A spiral spring lifts the drill of a bench machine after each hole. Its housing is to be designed. Distances are in mm from the face of the boss on which it stands.
- The feed shaft passes through, with an M12 x 1.5 thread from 4 to 34, and turns by 327°. Two thin nuts on it keep the housing in place.
- The spring is a strip 12 wide, lying from 3.6 to 15.6 and coiled to about 44 across. Its outer end is a hook 0.7 thick, which the housing must hold.
- The spring pulls with 0.56 N m at rest and 1 N m at full stroke.
- The boss has one lug, 26 from the axis, 4.7 wide and 2.8 high, cast and painted. It must stop the housing from turning.
- The user can change the pull in steps.
- It is in full view, among chips and oily hands.
- 5,000 a year.

A drawn cup does everything in one piece: it covers the spring, anchors its hook and locks on the lug. It is 52 mm across and 20 mm deep, in 1.21 mm DC01. The blank is about √(50.8² + 4 × 50.8 × 19.4) = 81 mm, only 1.6 times the cup, so one stroke draws it.

The rim has three notches, 90° apart. Moving on by one changes the pull by (1 − 0.56) × 90/327 = 0.12 N m. They are 6 mm wide, because the lug is left as cast and painted; the spring holds one flank against it with up to 1,000 / 25.4 = 39 N. At 3 mm deep they end short of the strip.

In the fourth quarter a slot, open at the rim, takes the hook. It ends just past the strip's edge, where the cup's corner begins. The 12.2 mm centre hole lets the threaded shaft turn freely.

The cup is tumbled, then chromed against rust.

The part in CadQuery (millimetres):

```python
"""Spring cap."""

import cadquery as cq

CAP_D, CAP_L, CAP_T, CAP_R, CAP_HOLE_D, CAP_NOTCH, CAP_NOTCHES = 52, 20, 1.21, 3, 12.2, (6, 3), (-90, 0, 90)
CAP_SLOT, CAP_SLOT_H = (-4.7, -3.15), 15.8  # takes the spring's hook

r, hole = CAP_D / 2, CAP_HOLE_D / 2
cap = (
    cq.Workplane("XZ")
    .moveTo(r - CAP_T, 0)
    .lineTo(r, 0)
    .lineTo(r, CAP_L - CAP_R - CAP_T)
    .tangentArcPoint((-(CAP_R + CAP_T), CAP_R + CAP_T))
    .lineTo(hole, CAP_L)
    .lineTo(hole, CAP_L - CAP_T)
    .lineTo(r - CAP_T - CAP_R, CAP_L - CAP_T)
    .tangentArcPoint((CAP_R, -CAP_R))
    .close()
    .revolve(360, (0, 0, 0), (0, 1, 0))
)

notch = cq.Workplane("XY").center(r, 0).rect(6, CAP_NOTCH[0]).extrude(CAP_NOTCH[1])
for angle in CAP_NOTCHES:
    cap = cap.cut(notch.rotate((0, 0, 0), (0, 0, 1), angle))

slot = (
    cq.Workplane("XY")
    .center(-r, sum(CAP_SLOT) / 2)
    .rect(6, CAP_SLOT[1] - CAP_SLOT[0])
    .extrude(CAP_SLOT_H)
)
cap = cap.cut(slot)

result = cap
```
